This is the pressure-carrying heart of a pool cleaner. A loose wedge inside shuts two water tubes in turn, 5 to 10 times a second, and each shut-off makes 0.5 bar.

Take x along the tubes, with the inlet face at x = 57, and z across them.

- Tubes: 42 outside, 38 bore, centres z = ±27, ends at x = 173, to be fixed for good.
- Wedge: apex radius 4 at x = 137, z = 0; 76 long, 17° half angle, swinging ±8°; 39.2 wide at the apex, widening 0.6° a side toward the heel. Sand must get past its sides.
- Foot: two cheeks grip the body from x = 57 to 82, inner faces at y = ±24.05, opening 1° a side. They span about z = −30 to 26 at the inlet face and −24 to 16 at their ends, and each has a slot 2.4 wide at z = 0, from x = 71.5 to its end.
- Inlet plate: clicks into the foot's mouth and keeps the wedge in. Its two barbs, 16 wide about z = 0, reach x = 59.6 and y = ±21.6, and need room in the body.
- Collar: slides on from the inlet end. Its two bores, about 17 wide at y = ±35.3, z = −15, hold loose weights ending at x = 129.4, which you must shut in. From x = 129.8 on, a slot 8.2 wide opens each bore toward the body.
- Bracket: 48.3 ring round the upper tube's seat, ending at x = 188; its end wall stops at x = 197.5, and has a 48.3 hole for the lower tube's seat.

Chlorinated water, full sun. 60,000 a year.

Two things drive the shape: the wedge needs accurate seats, and the flat side walls must stand 0.5 bar. I mould it in ASA, parted in the plane of the ducts. One slide forms the chamber and one the ducts.

The chamber's walls slope 25° either side of the axis, which gives the 17° wedge its ±8°. They are stops and seals in one. The notch follows the apex with 0.05 mm of clearance, and 0.6 mm stays free at each side for sand.

The side walls are mostly 3 to 3.8 mm thick. Tapered lands let the foot's cheeks be cemented on as stiffeners, and a spine on each side carries on from there.

The tube sockets are 33 and 27 mm deep. They taper 0.35° a side to 41.96 mm, so they close onto the 42 mm tube at the bottom.

Two ears reach out to y = ±42.9. They enter the collar's bores, centre it and shut the weights in. Barbs of 0.8 mm hold the bracket's ring, and two lugs stop its end wall.

CAD program (build123d, mm):

```python
"""Valve body."""

from math import cos, radians, sin, tan
from build123d import *

WALL = 2.5
DRAFT = 1
FAR = 400
TUBE_D, TUBE_WALL, TUBE_Z = 42, 2, 27
TUBE_START = 173
SOCKET_R, BORE_DRAFT = 24, 0.6
SOCKET_GRIP, SOCKET_TAPER, SOCKET_LEAD = 0.02, 0.35, 1  # solvent-cement sockets close onto the tube at their bottom, as in ASTM D2466
PLATE_X = 57
MOUTH_W = 41.6
CHEEK_TOP = 82
CHEEK_Z = (-24, 16)
CLIP_W, CLIP_L, CLIP_BARB = 16, 2.6, 0.8
SOCKET_END, DUCT_R = 206, 22
FACET = ((72, 37), (156, 49))
APEX_X = 137
APEX_R = 4
SEAT_ANGLE = 25
FLAPPER_W = 39.2
SEAT_PLAY = 0.05
CHAMBER_H, CHAMBER_W, BODY_WALL = 76, 42, 3
BODY_Y = CHAMBER_W / 2 + BODY_WALL
EAR_X, EAR_T, EAR_W, EAR_Y, EAR_LEAD = 130, 3, 8, 42.9, 1
SOCKET_BARB = 0.8
SPINE_X, SPINE_T, SPINE_H = 72, 2.2, 4
COWL_WAIST = -15
BRACKET_END = 200
BAND_END = 188


def slope(angle):
    return tan(radians(angle))


def side_prism(face, half=FAR / 2):
    """A face drawn in (x, z), run through along y."""
    return Solid.extrude(Plane.XZ.offset(-half) * face, (0, -2 * half, 0))


def outline(*parts):
    """A face bounded by points joined with lines; a list among them is a smooth run."""
    edges, runs = [], [p if isinstance(p, list) else [p] for p in parts]
    for run, following in zip(runs, runs[1:] + runs[:1]):
        if len(run) > 1:
            edges.append(Edge.make_spline([Vector(p) for p in run]))
        if (Vector(run[-1]) - Vector(following[0])).length > 1e-6:
            edges.append(Edge.make_line(run[-1], following[0]))
    face = Face(Wire(edges))
    return face if face.normal_at().Z > 0 else -face


def cone_x(x0, r0, x1, r1, y=0.0, z=0.0):
    plane = Plane((x0, y, z), x_dir=(0, 1, 0), z_dir=(1, 0, 0))
    return Solid.make_cylinder(r0, x1 - x0, plane) if r0 == r1 else Solid.make_cone(r0, r1, x1 - x0, plane)


def box(x0, x1, y0, y1, z0, z1):
    return Solid.make_box(abs(x1 - x0), abs(y1 - y0), abs(z1 - z0), Plane((min(x0, x1), min(y0, y1), min(z0, z1))))


def both_sides(shape, plane=Plane.XZ):
    return [shape, shape.mirror(plane)]


def between_cheeks(swell):
    """The taper in which the valve body is cemented, wider by swell on each side."""
    y = lambda x: BODY_Y + swell + (x - PLATE_X) * slope(DRAFT)
    return Solid.extrude(Pos(0, 0, -100) * outline((40, -y(40)), (110, -y(110)), (110, y(110)), (40, y(40))), (0, 0, 200))


def wedge_face(radius, angle, height, mouth):
    """A round-nosed V about the apex, cut off at +-height and at x = mouth."""
    a = radians(angle)
    nose, run = (APEX_X + radius * sin(a), radius * cos(a)), (height - radius * cos(a)) / tan(a)
    with BuildSketch() as wedge:
        with BuildLine():
            Polyline(nose, (nose[0] - run, height), (mouth, height + 0.2), (mouth, -height - 0.2), (nose[0] - run, -height), (nose[0], -nose[1]))
            ThreePointArc(nose, (APEX_X + radius, 0), (nose[0], -nose[1]))
        make_face()
    return wedge.face()


def narrowing(width, draft=BORE_DRAFT):
    """Between two side walls that are width apart at the apex and open toward the mouth."""
    y = lambda x: width / 2 + (APEX_X - x) * slope(draft)
    return Solid.extrude(Pos(0, 0, -100) * outline((0, -y(0)), (160, -y(160)), (160, y(160)), (0, y(0))), (0, 0, 200))


def valve_chamber():
    chamber = side_prism(wedge_face(APEX_R + SEAT_PLAY, SEAT_ANGLE, CHAMBER_H / 2, PLATE_X - 5)) & narrowing(FLAPPER_W + 1.2)
    room = Plane.YZ.offset(PLATE_X + CLIP_L + 0.3) * Face.make_rect(MOUTH_W + 2 * CLIP_BARB + 0.8, CLIP_W + 2)  # for the inlet plate's barbs
    return (chamber + Solid.extrude_taper(-room, (-CLIP_L - 3, 0, 0), -2 * DRAFT)).solid()


def under_facet(inset):
    (x0, z0), (x1, z1) = FACET
    top = lambda x: z0 - inset + (x - x0) * (z1 - z0) / (x1 - x0)
    face = outline((x0 - 2, -top(x0 - 2)), (300, -top(300)), (300, top(300)), (x0 - 2, top(x0 - 2)))
    with BuildPart() as region:
        extrude(Plane.XZ * face, amount=30, both=True, taper=0 if inset else DRAFT)
    return region.solid()


def tube_socket(bottom, mouth):
    """A tapered seat about the X axis, with a lead-in at its mouth."""
    way, r = (1 if mouth > bottom else -1), TUBE_D / 2 - SOCKET_GRIP
    entry = r + (abs(mouth - bottom) - 1.5 * SOCKET_LEAD) * slope(SOCKET_TAPER)
    return Solid.revolve(outline((bottom, 0), (bottom, r), (mouth - way * 1.5 * SOCKET_LEAD, entry), (mouth, entry + SOCKET_LEAD), (mouth, 0)), 360, Axis.X).rotate(Axis.X, 90)


def valve_bores():
    """Both ducts with their tube sockets, as far as the seats."""
    r = TUBE_D / 2 - TUBE_WALL
    duct = cone_x(FACET[0][0] - 1, r - (TUBE_START - FACET[0][0]) * slope(BORE_DRAFT), TUBE_START, r, z=TUBE_Z) & under_facet(BODY_WALL)
    upper, lower = ((duct.solid() + Pos(0, 0, TUBE_Z) * tube_socket(TUBE_START, end)).solid() for end in (SOCKET_END, BRACKET_END))
    return [upper, lower.mirror(Plane.XY)]


with BuildPart() as body:
    extrude(Plane.XZ * wedge_face(APEX_R + BODY_WALL + 0.2, SEAT_ANGLE, CHAMBER_H / 2 + BODY_WALL, PLATE_X - 5), amount=BODY_Y, both=True, taper=DRAFT)
    split(bisect_by=Plane.YZ.offset(PLATE_X))
    add(both_sides((cone_x(FACET[0][0] - 1, DUCT_R - 1, TUBE_START - 6, DUCT_R, z=TUBE_Z) & under_facet(0)).solid(), Plane.XY))
    add(both_sides(cone_x(TUBE_START - 6, DUCT_R, TUBE_START - 2, SOCKET_R, z=TUBE_Z), Plane.XY))
    add([cone_x(TUBE_START - 2, SOCKET_R, end, SOCKET_R, z=z) for end, z in ((SOCKET_END, TUBE_Z), (BRACKET_END, -TUBE_Z))])
    add(box(APEX_X, BAND_END - 6, -1.2, 1.2, -8, 8))  # web between the ducts
    add(between_cheeks(0) & box(PLATE_X + 3, CHEEK_TOP + 1, -50, 50, CHEEK_Z[0] - 6, CHEEK_Z[1] + 10))  # lands for the foot's cheeks, which stiffen the chamber
    with BuildSketch(Plane.XZ.offset(BODY_Y - 0.5)):  # spines that carry on from there, and key the body in the cheeks
        with Locations(((SPINE_X + APEX_X + APEX_R) / 2, 0)):
            SlotOverall(APEX_X + APEX_R - SPINE_X, SPINE_T)
    spine = extrude(amount=SPINE_H + 0.5, taper=DRAFT)
    mirror(spine, about=Plane.XZ)
    with BuildSketch(Plane.XY.offset(TUBE_Z)):  # barbs for the bracket's band
        Polygon((BAND_END + 0.1, SOCKET_R - 1), (SOCKET_END - 1, SOCKET_R - 1), (SOCKET_END - 1, SOCKET_R + 0.1), (BAND_END + 0.1, SOCKET_R + SOCKET_BARB), align=None)
        mirror(about=Plane.XZ)
    extrude(amount=3, both=True)
    with BuildSketch(Plane.XZ):  # ears that locate the collar and shut its ballast in
        with Locations((EAR_X + EAR_T / 2, COWL_WAIST)):
            Rectangle(EAR_T + 0.4, EAR_W + 0.4)
    extrude(amount=EAR_Y, both=True, taper=BORE_DRAFT)
    chamfer([e for e in body.edges().filter_by(Axis.Z) if abs(e.center().Y) > EAR_Y - EAR_LEAD and e.center().X < EAR_X + EAR_LEAD], EAR_LEAD)
    with BuildSketch(Plane.XZ):
        with Locations((EAR_X + EAR_T / 2, COWL_WAIST + EAR_W / 2)):
            Rectangle(EAR_T + 0.4, EAR_W)
    extrude(amount=BODY_Y - 0.3, both=True, taper=BORE_DRAFT)
    with BuildSketch(Plane.XZ):  # lugs on which the bracket stops
        with Locations((BRACKET_END - WALL - 1.9, -TUBE_Z)):
            Rectangle(3.8, 8)
    extrude(amount=SOCKET_R + 4, both=True, taper=BORE_DRAFT)
    add([valve_chamber(), *valve_bores()], mode=Mode.SUBTRACT)

result = body.part
```
